A crank made from 8 mm stainless rod tightens a clamp. It needs a shoulder to press with, and that shoulder is this part.

- It sits on the rod and must turn with it. The M8 thread begins 6 mm below the pressing face and must stay clean and undistorted.
- It presses on a painted steel ear with a 9 mm hole. The flat round the hole reaches only 9.7 mm from the axis on one side, where a fillet begins.
- Above the ear the rod is straight for 33 mm.
- Clamping force by hand: about 1.2 kN.
- Indoor use, opened and shut several times a day.
- Needed: five a year.

The ear's flat ends 9.7 mm from the axis, so the collar may be at most 19 mm across. I choose 16, which clears the fillet and still covers the 9 mm hole by 3.5 mm all round. The ring that presses is about 128 mm², so 1.2 kN gives 9 MPa.

It is turned from 304 bar, the same family as the rod, so the two can be welded and left bare. The bore of 8.1 slips over the rod. At 10 mm long, the collar keeps a weld on its outer face 16 mm from the thread. Edges are broken by 0.2 mm, so they do not cut the paint.

The part in CadQuery (millimetres):

```python
"""Latch collar."""

import cadquery as cq


def ring(inner, outer, z0, z1, edge=0.3):
    """Ring about z from z0 to z1, with all four circular edges chamfered."""
    return (
        cq.Workplane("XY", origin=(0, 0, z0))
        .circle(outer / 2)
        .circle(inner / 2)
        .extrude(z1 - z0)
        .edges("%CIRCLE")
        .chamfer(edge)
    )


inner = 8
outer = 16
length = 10

result = ring(inner + 0.1, outer, 0, length, 0.2)
```
